This upright cover closes the front of a chromatograph's column tower, through which a valve on a 14 mm wide neck rides up and down. In mm from the tower's middle (x), the cabinet's rear face (y) and the bench (z), it fits between walls at x = ±43.3 that take M4 screws at y = 283, z = 70 and 410, above a floor at z = 11.2 and under a lid at z = 608.8; its front must lie between y = 311 and 315.5, and a bottle tray behind it has its front at y = 271.7 at z = 548, leaning back to 263 at z = 610. The neck sweeps z = 123 to 415; a tag reader 54 wide and 66 high sits on the front at z = 78, with M3 screws 22 above and below its central lead; and a shelf joined inside at z = 105 to 109 stops a falling carriage, 7.2 J in about 8 mm. We build 600 a year.

The cover has to guard the moving carriage, let its neck through and take its fall. One 1.2 mm sheet of DC01 steel, laser-cut and bent four times, gives two side walls, two slanted corners and a front. Shelf and lid are steel too, so they are welded in before powder coating.

The front is 58 mm wide, which keeps the 54 mm reader clear of the bends on both sides.

The neck's slot is 20 mm wide, 3 mm more than the neck on each side. It runs from z = 121, 2 mm below the neck's lowest position, to 590; the shelf is welded lower down.

A fall of 7.2 J stopped in 8 mm means about 900 N on average, or 225 N for each of the four M4 screws if shared evenly. Their nuts are pressed into the side walls.

Above z = 548 the rear edges lean with the tray and keep about 1.3 mm off it.

The model, in CadQuery:

```python
"""Tower cover. Here x runs from the cabinet's middle, which puts the tower's middle at x = 134.5."""

from math import radians, tan
import cadquery as cq

CLEAR = {3: 3.4, 4: 4.5, 5: 5.5}
CLINCH_HOLE = {3: 4.2, 4: 5.4}
HALF = 179
HEIGHT = 610
FLOOR = 10
TOP = 548
T = 1.2
BEND_R = 1.5
INNER = HALF - T
DECK = FLOOR + T
WALL_X = 90
LEAN = 8
TOWER_X = WALL_X + T
TRAY_D = 272
VALVE_X = (TOWER_X + INNER) / 2
TOWER_Y, TOWER_SIDE, TOWER_FLAT, TOWER_SLOT, TOWER_SCREWS = 315, 298, 29, (20, 121, 590), [(283, 70), (283, 410)]
READER_Z = 78
READER_SCREWS = [(0, -22), (0, 22)]


def lean(z):
    """The y of the slanted seam between the bottle tray and the cover, from z = 548 up."""
    return TRAY_D + (TOP - z) * tan(radians(LEAN))


def tower_plan():
    rear = lean(HEIGHT) + 0.5
    return [
        (INNER, rear),
        (INNER, TOWER_SIDE),
        (VALVE_X + TOWER_FLAT, TOWER_Y),
        (VALVE_X - TOWER_FLAT, TOWER_Y),
        (TOWER_X, TOWER_SIDE),
        (TOWER_X, rear),
    ]


width, low, high = TOWER_SLOT

# Folded sheet, open at the top, bottom and rear
cover = (
    cq.Workplane("XY", origin=(0, 0, DECK + 0.5))
    .polyline(tower_plan())
    .close()
    .extrude(HEIGHT - T - DECK - 0.5)
    .edges("|Z and (not <Y)")
    .fillet(BEND_R + T)
    .faces("|Z or <Y")
    .shell(-T)
)

# Rear edges trimmed along the seam
seam = (
    cq.Workplane("YZ")
    .polyline([(0, 0), (TRAY_D + 1, 0), (TRAY_D + 1, TOP), (lean(HEIGHT) + 1, HEIGHT), (0, HEIGHT)])
    .close()
    .extrude(HALF)
)

# Window and reader holes in the front
front = cq.Workplane("XZ", origin=(VALVE_X, TOWER_Y, 0))
window = (
    front.center(0, (low + high) / 2)
    .rect(width, high - low)
    .extrude(2 * T)
    .edges("|Y")
    .fillet(4)
)
reader = front.center(0, READER_Z)
reader_bolts = reader.pushPoints(READER_SCREWS).circle(CLEAR[3] / 2).extrude(2 * T)
reader_hole = reader.circle(12 / 2).extrude(2 * T)

# Clinch nut holes through both sides
clinch_holes = cq.Workplane("YZ").pushPoints(TOWER_SCREWS).circle(CLINCH_HOLE[4] / 2).extrude(HALF)

result = (
    cover.cut(seam)
    .cut(window)
    .cut(reader_bolts)
    .cut(reader_hole)
    .cut(clinch_holes)
)
```
